A servo's output shaft needs an upper bearing in its plastic case. The shaft is of glass-filled nylon and swings to and fro up to 95° each way.

- Shaft journal: 5.94 mm across, with 0.06 mm of running play wanted once the bearing is in place.
- Seat: six lands, 7.91 mm across, 3.2 mm deep. The bearing is pressed in from below against a ledge with a 6.5 mm hole.
- Pressing it in is expected to close the bore by 0.06 mm.
- A 7 mm shoulder of the shaft pushes on its lower face when the horn is pulled.
- Side load: 82 N at worst, over 2.9 mm of journal.
- Greased once, never serviced.
- Low cost at 200,000 a year.

At 82 N / (6 × 2.9 mm) the bearing sees 4.7 MPa, and only while the servo stalls. Greased PA6 takes that at this slow swing, so a moulded ring does the work of a ball bearing for far less.

The ring is 8 mm across and 3.2 mm long, the full depth of its seat. That gives 0.09 mm of interference across the lands.

The bore is moulded at 6.06 mm. It closes to 6.00 mm as the ring goes in, which leaves the 0.06 mm of play on the journal.

A 0.3 mm chamfer on the upper outer edge leads it into the seat. The lower edge of the bore has only a 0.05 mm chamfer, so nearly all the face inside the 7 mm shoulder is left to carry a pull.

CAD program (build123d, mm):

```python
"""Output bush."""

from build123d import *

PLAY = 0.05
LEAD_IN = 0.3
BUSH_D, BUSH_L, BEARING_D, BUSH_CLOSURE = 8, 3.2, 6, 0.06  # pressing it in closes its bore to the bearing's size
BUSH_BORE = BEARING_D + BUSH_CLOSURE
UP = (Align.CENTER, Align.CENTER, Align.MIN)

with BuildPart() as bush:
    Cylinder(BUSH_D / 2, BUSH_L, align=UP)
    chamfer(bush.faces().sort_by(Axis.Z)[-1].edges(), LEAD_IN)
    Hole(BUSH_BORE / 2)
    chamfer(bush.faces().sort_by(Axis.Z)[0].inner_wires()[0].edges(), PLAY)

result = bush.part
```
